A hand chopper has a clear cup, open at the bottom, in which a blade comes down on the food. This part closes the cup and is the surface that the blade cuts against.

- The cup's end stands on the cutting surface; take that as height 0. The cup's foot is 77.5 mm across there and widens upward by 0.6 degrees a side.
- A groove runs round the foot, centred at 7 mm: 0.65 mm deep, 2.8 mm wide at its mouth and 0.8 mm at its floor, with sloped sides.
- It must click on, stay on when the chopper is lifted, and pull off by hand.
- The blade's edge, about 335 mm long in all, lands on it with up to 300 N.
- It stands on a worktop and must not rock.
- Food contact, oil, lemon, hot washing-up water.
- Stay within 95 mm across.
- 200,000 a year.

The tray has to take a blade every day and still come off by hand. Polypropylene suits both: it is tough, safe with food, and flexible enough for a snap. A hard blow will score it, as a knife marks a board.

It is one injection moulding. The floor is 2.5 mm thick and flat, so the whole edge can reach it. The rim's bore is 78.1 mm, 0.3 mm clear of the cup on each side. Three bumps, each only 10 degrees long, reach 0.6 mm into the cup's groove, and the rim can flex between them. They are ramped above and below, so the same push or pull works both ways. A lip 84 mm across gives the fingertips an edge to pull on.

The gate is in the middle of the underside, where plastic fills the floor evenly. It lies in a dimple 0.8 mm deep, so its stub can't make the tray rock.

The model, in FreeCAD:

```python
"""Tray. Heights are from the worktop; the cutting surface, the brief's height 0, lies at FLOOR."""

from math import radians, sin, tan
import FreeCAD as App
import Part
from FreeCAD import Vector


DRAFT = 0.6
WIDE_PLAY = 0.3
TRAY_D, TRAY_H, LIP_D, LIP_H = 81, 13, 84, 1.5
FLOOR, DIMPLE_D, DIMPLE_H = 2.5, 10, 0.8  # the dimple keeps the gate's stub off the worktop
BUMPS, BUMP_ARC, BUMP_Z, BUMP_H, BUMP_W = 3, 10, 9.5, 0.6, 4  # bumps in the rim click into a groove round the cup's foot
CUP_D = 77.5

ORIGIN, AXIS = Vector(0, 0, 0), Vector(0, 0, 1)


def lean(height, angle=DRAFT):
    return height * tan(radians(angle))


def profile(*corners):
    """A half section to revolve, from corners (r, z) or (r, z, fillet); the last corner stays sharp."""
    points = [Vector(c[0], 0, c[1]) for c in corners]
    edges, last = [], points[-1]
    for i, corner in enumerate(corners):
        point = start = end = points[i]
        if len(corner) == 3:
            radius = corner[2]
            back = (points[i - 1] - point).normalize()
            ahead = (points[i + 1] - point).normalize()
            half = back.getAngle(ahead) / 2
            start = point + back * (radius / tan(half))
            end = point + ahead * (radius / tan(half))
            middle = point + (back + ahead).normalize() * (radius / sin(half) - radius)
        edges.append(Part.LineSegment(last, start).toShape())
        if len(corner) == 3:
            edges.append(Part.Arc(start, middle, end).toShape())
        last = end
    return Part.Face(Part.Wire(edges))


def bump():
    """Section of the tray's bumps: ramps both ways, so that a hand puts the tray on and takes it off."""
    foot = CUP_D / 2 + lean(BUMP_Z - FLOOR)
    crest, back = foot - BUMP_H, foot + WIDE_PLAY + 0.1
    return profile((back, BUMP_Z - BUMP_W / 2), (back, BUMP_Z + BUMP_W / 2), (crest, BUMP_Z + 0.4), (crest, BUMP_Z - 0.4))


r, bore = TRAY_D / 2, CUP_D / 2 + WIDE_PLAY
section = profile((0, DIMPLE_H), (DIMPLE_D / 2 - 2, DIMPLE_H, 2), (DIMPLE_D / 2, 0, 2), (r, 0, 1.5),
                  (r + lean(TRAY_H), TRAY_H - LIP_H - 0.5, 0.8), (LIP_D / 2, TRAY_H - LIP_H, 0.5), (LIP_D / 2, TRAY_H, 0.5),
                  (bore + lean(TRAY_H - FLOOR), TRAY_H, 0.5), (bore, FLOOR, 0.4), (0, FLOOR))
tray = section.revolve(ORIGIN, AXIS, 360)

click = bump().revolve(ORIGIN, AXIS, BUMP_ARC)
tray = tray.fuse([click.rotated(ORIGIN, AXIS, at) for at in range(0, 360, 360 // BUMPS)])

result = tray.removeSplitter()
Part.show(result)
```
